High in a delivery robot, a depth camera looks ahead and down at the floor. This part hangs it under the robot's top plate; 2,000 are needed a year.

Datum: the robot's upright axis, at the plate's underside; forward is the way the camera looks.
- The centre of the camera's back is 168.9 mm forward and 31.8 mm below the datum. The camera looks down by 22 degrees.
- It weighs 120 g and measures 124 × 29 × 26 mm. Two M4 threads in its back lie level, 50 mm apart.
- The plate has two 4.5 mm holes, 196 mm forward and 25 mm to each side. Screws come from above, and nobody can reach a nut beneath.
- The plate's edge is at radius 212 mm.
- Aerials stand up to 145 mm forward.
- The aim must hold without adjustment.

Aim is the whole task, and a single bend can give it. A strip of 2 mm steel, 68 mm wide, lies flat under the plate and turns down and back, 22 degrees off the upright. Its lower leg is then square to the camera's line of sight.

The leg ends 12 mm below the camera's screws and stays more than 15 mm clear of the aerials. The foot runs forward, over the camera, to 204 mm, inside the plate's edge.

The camera's 1.2 N on some 40 mm of strip turns it by 1.2 × 40²/(2 × 210,000 × 45) = 0.0001 rad, which no picture shows.

Two 5.4 mm holes in the foot take pressed-in M4 nuts, so the screws go in from above. The leg has plain 4.5 mm holes for screws into the camera's back. All holes are cut in the flat, and only the bend needs care.

The part in FreeCAD (millimetres):

```python
"""Camera bracket. Origin in the top plate's underside, on the robot's axis."""

import math
import FreeCAD as App
import Part
from FreeCAD import Vector

CAMERA_TILT = 22
SHEET = 2
TOP_Z = 906.5
CAMERA_AT, CAMERA_SIZE, CAMERA_HOLES, CAMERA_SCREW_Y = (0, 193, 865), (124, 29, 26), 50, 196
CLEAR = {3: 3.4, 4: 4.5, 5: 5.5, 6: 6.6}
CLINCH = {3: 4.2, 4: 5.4}       # holes for self-clinching nuts
SIDES = (1, -1)


def sin(a):
    return math.sin(math.radians(a))


def cos(a):
    return math.cos(math.radians(a))


def tan(a):
    return math.tan(math.radians(a))


def both(*points):
    """The points and their mirror images in x."""
    return [Vector(s * p[0], p[1], p[2]) for p in points for s in SIDES]


CAMERA_FEET = both((CAMERA_HOLES / 2, CAMERA_SCREW_Y, 0))
CAMERA_NORMAL = Vector(0, cos(CAMERA_TILT), -sin(CAMERA_TILT))
CAMERA_UP = Vector(0, sin(CAMERA_TILT), cos(CAMERA_TILT))
CAMERA_BACK = Vector(*CAMERA_AT) - CAMERA_NORMAL * CAMERA_SIZE[2]


def holes(points, direction, d, depth):
    return [Part.makeCylinder(d / 2, depth, p, direction) for p in points]


def folded(corners, t, width, radius=1):
    """A strip t thick whose middle runs through the three corners, bent with an inside radius of radius x t."""
    start, corner, end = corners
    u = (corner - start).normalize()
    v = (end - corner).normalize()
    # Normals of the two legs and of the bend's middle, towards the inside
    n1 = (v - u * u.dot(v)).normalize()
    n2 = (v * u.dot(v) - u).normalize()
    middle = (v - u).normalize()
    centre = corner + (v - u) * ((radius + 0.5) * t / v.dot(n1))
    inner, outer = radius * t, (radius + 1) * t

    a, b = start - n1 * (t / 2), centre - n1 * outer
    c, d = centre - n2 * outer, end - n2 * (t / 2)
    e, f = end + n2 * (t / 2), centre - n2 * inner
    g, h = centre - n1 * inner, start + n1 * (t / 2)
    profile = Part.Wire([
        Part.LineSegment(a, b).toShape(),
        Part.Arc(b, centre - middle * outer, c).toShape(),
        Part.LineSegment(c, d).toShape(),
        Part.LineSegment(d, e).toShape(),
        Part.LineSegment(e, f).toShape(),
        Part.Arc(f, centre - middle * inner, g).toShape(),
        Part.LineSegment(g, h).toShape(),
        Part.LineSegment(h, a).toShape(),
    ])
    strip = Part.Face(profile).extrude(Vector(width, 0, 0))
    return strip.translated(Vector(-width / 2, 0, 0))


t = SHEET
back = CAMERA_BACK - Vector(0, 0, TOP_Z)
low = back - CAMERA_UP * 12 - CAMERA_NORMAL * (t / 2)
part = folded([low,
               Vector(0, low.y + (-t / 2 - low.z) * tan(CAMERA_TILT), -t / 2),
               Vector(0, CAMERA_SCREW_Y + 8, -t / 2)], t, CAMERA_HOLES + 18)
part = part.cut(holes(CAMERA_FEET, Vector(0, 0, -1), CLINCH[4], t)
                + holes(both((CAMERA_HOLES / 2, back.y, back.z)), CAMERA_NORMAL * -1, CLEAR[4], t))

result = part
Part.show(result)
```
